Keep paint off the rails of a robot's travel beam. One piece covers a bay 2,580 mm long; 80 are needed a year.

Datum: x = 0 on the beam's front face, positive towards the wall; height 0 at the beam's middle.
- Beam: earthed, straight within 2 mm, with M8 threads at heights −80 and +105, at mid-bay and 1,100 mm to each side.
- Inside: a moving plate over the top rail starts at x +10. Its top is at 265 and its screw heads reach 275. A pinion reaches x −104 below height −193; its screw reaches x −77 at height −181.
- Outside: the carriage's side plates pass at x −120, slope from (−120, 260) to (−55, 318), run level at 318 and come down at x +158.
- Below: a clip-on brush for a 2 mm edge, 60 mm trim, must screen the gap down to 2 mm above a shelf at height −245. Its tips hang 64 mm below the edge that it grips.

It carries only its own weight, in solvent vapour and dripping paint.

A long cover with a constant section suits folded sheet. I use 2 mm S235, laser cut, bent and painted; 2 mm is also the edge that the brush clips onto.

The front stands at x −110, held off the beam on spacers, 10 mm inside the passing side plates. Above, it slopes back and becomes a roof at height 305. That clears the screw heads underneath by 28 mm and the side plates above by 13 mm.

The roof ends at x +145 in a 20 mm edge turned down, so paint drips off behind the rail. That edge stays 20 mm above the moving plate.

At the bottom, a 20 mm lip turns inward at height −179. It stiffens the edge, holds the brush 66 mm above the shelf, which leaves its tips 2 mm clear, and stays clear of the pinion's screw.

The length is 2,576 mm, which leaves a small gap at the next piece. Six 9 mm holes take the screws. Cap heads, 8 mm high, would leave the passing side plates only 2 mm, and the beam's bow can use that up. Fit hexagon heads, 5.3 mm high, without washers: they leave 4.7 mm, or 2.7 mm where the beam bows out by 2 mm.

Painted all over, the guard would have no sure path to the earthed beam, and a charged sheet can spark in solvent vapour. Before painting, mask a 20 mm circle round one hole on the front, so that the screw head bears on bare steel. Once fitted, the guard must read under 1 MΩ to the beam. Then paint over the bare rim round the head, to keep rust from creeping under it.

CAD program (CadQuery, mm):

```python
"""Guard. Here x is the brief's x plus 580, y is its height plus 1525, and z runs along the beam from one end of the guard."""

import cadquery as cq

CLEARANCE = {3: 3.4, 4: 4.5, 5: 5.5, 6: 6.6, 8: 9, 10: 11, 12: 13.5, 16: 17.5, 20: 22}


def row_of(count, pitch, middle=0.0):
    return [middle + (k - (count - 1) / 2) * pitch for k in range(count)]


GUARD_X, GUARD_T, GUARD_LENGTH = 470, 2, 2576
HOOD_X, HOOD_Z = 725, 1830  # the guard runs on over the upper rail and its blocks, and ends in a drip edge
GUARD_PATH = [(HOOD_X, HOOD_Z - 20), (HOOD_X, HOOD_Z), (572, HOOD_Z), (GUARD_X, 1735), (GUARD_X, 1346), (GUARD_X + 20, 1346)]
GUARD_SCREWS = [(z, s) for z in (1445, 1630) for s in row_of(3, 1100, GUARD_LENGTH / 2)]


def bend_radius(t):
    return t if t < 3 else 1.5 * t


def folded(path, t, width):
    """Sheet bent along path, which turns left at each bend; the metal lies on its left."""
    points = [cq.Vector(*p) for p in path]
    normals = [cq.Vector(0, 0, 1).cross(b - a).normalized() for a, b in zip(points, points[1:])]
    inner = [p + (m + n) * (t / (1 + m.dot(n))) for p, m, n in zip(points, normals[:1] + normals, normals + normals[-1:])]
    outline = [(p.x, p.y) for p in points + inner[::-1]]
    sheet = cq.Workplane("XY").polyline(outline).close().extrude(width)
    for p, q in zip(points[1:-1], inner[1:-1]):
        for corner, radius in ((q, bend_radius(t)), (p, bend_radius(t) + t)):
            middle = (corner.x, corner.y, width / 2)
            sheet = sheet.edges("|Z").edges(cq.selectors.NearestToPointSelector(middle)).fillet(radius)
    return sheet


# for hexagon heads; round one hole a 20 mm circle on the front is masked from paint, to earth the guard
guard_holes = (
    cq.Workplane("YZ", origin=(GUARD_X, 0, 0))
    .pushPoints(GUARD_SCREWS)
    .circle(CLEARANCE[8] / 2)
    .extrude(GUARD_T + 1)
)

guard = folded(GUARD_PATH, GUARD_T, GUARD_LENGTH).cut(guard_holes)

result = guard
```
